Two M12 panel sockets sit side by side on the wall of an anodised aluminium arm. Each is turned to its key position and then locked. The part gives both a common hard seat, so their hexagons don't grind into the anodised wall.

- Socket centres 28 mm apart; hexagons 15 mm across flats.
- Each socket has only 4 mm of thread, pitch 1 mm, to pass the part and hold in the wall.
- The wall's flat ends 10.5 mm to one side of the line of centres.
- A countersunk screw head begins 11.6 mm beyond one socket's centre, along that line.
- Outdoors, hosed clean.
- 150 a year.

The thread sets the thickness. At 0.5 mm the plate leaves 3.5 mm of thread in the wall, three and a half turns. Stainless 304 is hard enough at that thickness for a hexagon to turn on, and it needs no coating. It is a flat blank with two holes, so laser cutting finishes it.

The plate is 48 x 20 mm. A hexagon's corners reach 8.7 mm from its centre, and the plate reaches 10 mm, so the whole face is supported. Those 10 mm also stay inside the edge of the wall's flat and 1.6 mm clear of the screw head. The holes are 12.5 mm, which lets both sockets find their threads. Corners are rounded to 2 mm, as hands and cables pass there.

The part in CadQuery (millimetres):

```python
"""Socket plate."""

import math
import cadquery as cq

BOTH = (-1, 1)
WORM_MODULE = 2
WORM_TEETH = 35
WORM_D = 23
WORM_Y = (WORM_MODULE * WORM_TEETH + WORM_D) / 2
BEAM_HALF = 26
BEAM_SOCKETS = [(-374, WORM_Y + BEAM_HALF, 13), (-346, WORM_Y + BEAM_HALF, 13)]
SOCKET_PLATE = (48, 20, 0.5)


length, width, thick = SOCKET_PLATE
plate = (
    cq.Workplane("XY")
    .box(length, width, thick, centered=(True, True, False))
    .edges("|Z")
    .fillet(2)
    .faces(">Z")
    .workplane(origin=(0, 0, thick))
    .pushPoints([(s * math.dist(*BEAM_SOCKETS) / 2, 0) for s in BOTH])
    .hole(12.5)
)

result = plate
```
